People switch a small quadcopter on with a finger under its belly, and this is the piece they press, 100,000 a year. With heights in mm above the belly's outer face, it works in a round hole 7.3 across, whose rim inside the body ends at 1.9, and pushes up a switch plunger 3.5 across, whose tip waits at 3.3 and moves by 0.25 at 1.6 N. It must not hold the switch down at rest, fall out, or stand out far enough to be pressed when the craft sits on carpet, and it is dropped in from inside before the switch board goes on.

A loose plunger with a flange does all of this without a fastening. The stem is 7 mm across in the 7.3 mm hole. The 9 mm flange rests on the hole's inner rim and can't fall through, and the switch above keeps it in.

The top ends at 2.95 mm, 0.35 mm short of the switch, so tolerances can't hold the switch down. The face stands only 0.3 mm proud of the belly, and the finger follows it in by 0.6 mm to the end of the switch's travel.

I mould it in ABS, parted round the flange. A ring-shaped recess from above avoids a thick lump that would sink on the visible face. It leaves a 2.2 mm post in the middle, which meets the plunger. The outer edge is rounded by 0.5 mm for the finger.

The part in build123d (millimetres):

```python
"""Power button. The belly's outer face is at z = 5, and +z points up into the body."""

from math import radians, tan
from build123d import *

WALL = 1.3
BELLY_Z = 5
TAIL_BOARD = (24, 19, 1)
TAIL_AT = (0, 44, 13.6)
BUTTON_D = 7
BUTTON_GAP = 0.35
SWITCH_H = 4.3


def slope(angle):
    return tan(radians(angle))


def pin(d, z0, z1, draft=0.5, lead=0):
    """A boss or core pin that grows from z0 and is d across at its free end z1."""
    end = [(d / 2, z1 - (lead if z1 > z0 else -lead)), (d / 2 - lead, z1)] if lead else [(d / 2, z1)]
    with BuildPart() as boss:
        with BuildSketch(Plane.XZ):
            Polygon((0, z0), (d / 2 + abs(z1 - z0) * slope(draft), z0), *end, (0, z1), align=None)
        revolve(axis=Axis.Z)
    return boss.solid()


seat, top = BELLY_Z + WALL + 0.6, TAIL_AT[2] - TAIL_BOARD[2] - SWITCH_H - BUTTON_GAP
with BuildPart() as button:
    add(pin(BUTTON_D, seat, BELLY_Z - 0.3))
    fillet(button.faces().sort_by(Axis.Z)[0].edges(), 0.5)
    add(pin(BUTTON_D + 2, seat, top, 0))
    add(pin(BUTTON_D - 2.2, top + 1, BELLY_Z + 1.3) - pin(2.2, BELLY_Z, top + 2), mode=Mode.SUBTRACT)

result = button.part
```
